Each of the 36 slots in a generator's stamped stator core needs insulation between the steel and 84 enamelled wires of 0.85 mm, which makes 54,000 pieces a year. Measured from the core's axis, a slot runs from the tooth tips at 49.2 mm radius, where it is 4.4 mm wide, to a flat floor at 67.1 mm, where it is 7.5 mm wide with 1.5 mm corners; the core is 124 mm long, the wires go in from the bore side and run straight for 3.5 mm beyond each end, and a wedge then closes the slot from 48.8 to 49.8 mm. The insulation must stand 1,500 V for a minute, give 2.5 mm of creepage at the core's ends, live at up to 140 °C with peaks of 150, and go through varnish and baking.

Every tenth of a millimetre of insulation here is taken from the copper, so the liner should be thin and still survive wires being pushed past it. Aramid paper does that and bears the 150 °C peaks, which are too hot for ordinary polyester film.

At 0.18 mm the test puts 1,500 / 0.18 = 8.3 kV/mm across it, well within what the paper withstands. It fills about 7.5 of the slot's 105 mm²; double thickness would cost the wires as much again.

The shape is a U that follows both flanks, the floor and its corners, and is open toward the bore so that the wires can enter. Its edges reach the tooth tips and overlap the wedge by 0.6 mm, so no wire can touch a bare flank.

It is 129 mm long. The 2.5 mm that stands out at each end gives the creepage and stops before the wires bend. A steel-rule die blanks the strip from the roll, and folding it hot over a form makes it keep its shape.

CAD program (OpenSCAD, mm):

```openscad
// Slot liner. Its edges reach the tooth tips, beside the wedge.

$fn = 96;

SLOTS = 36;
SLOT_PITCH = 360 / SLOTS;
STACK_L = 124;
TOOTH_W = 4.2;
TOOTH_TIP_R = 49.2;
SLOT_FLOOR_R = 67.1;
SLOT_FLARE = SLOT_PITCH / 2;  // of each flank, between parallel-sided teeth
SLOT_CORNER_R = 1.5;  // between the flanks and the flat floor
PAPER_T = 0.18;  // aramid paper, class H
LINER_CUFF = 2.5;

eps = 0.01;

// At that distance along the slot's middle line.
function slot_half_width(radius, inset = 0) =
    radius * tan(SLOT_FLARE) - (TOOTH_W / 2 + inset) / cos(SLOT_FLARE);

// The slot from that radius to its floor.
module slot_room(inset = 0, start = TOOTH_TIP_R) {
    neck = slot_half_width(start, inset);
    corner_x = SLOT_FLOOR_R - SLOT_CORNER_R;
    corner_y = slot_half_width(corner_x, SLOT_CORNER_R);

    hull() {
        polygon([
            [start, -neck],
            [corner_x, -corner_y],
            [corner_x, corner_y],
            [start, neck]
        ]);
        for (side = [-1, 1])
            translate([corner_x, side * corner_y])
                circle(r = SLOT_CORNER_R - inset);
    }
}

module liner() {
    linear_extrude(height = STACK_L + 2 * LINER_CUFF, center = true)
        difference() {
            slot_room();
            slot_room(PAPER_T, TOOTH_TIP_R - eps);
        }
}

liner();
```
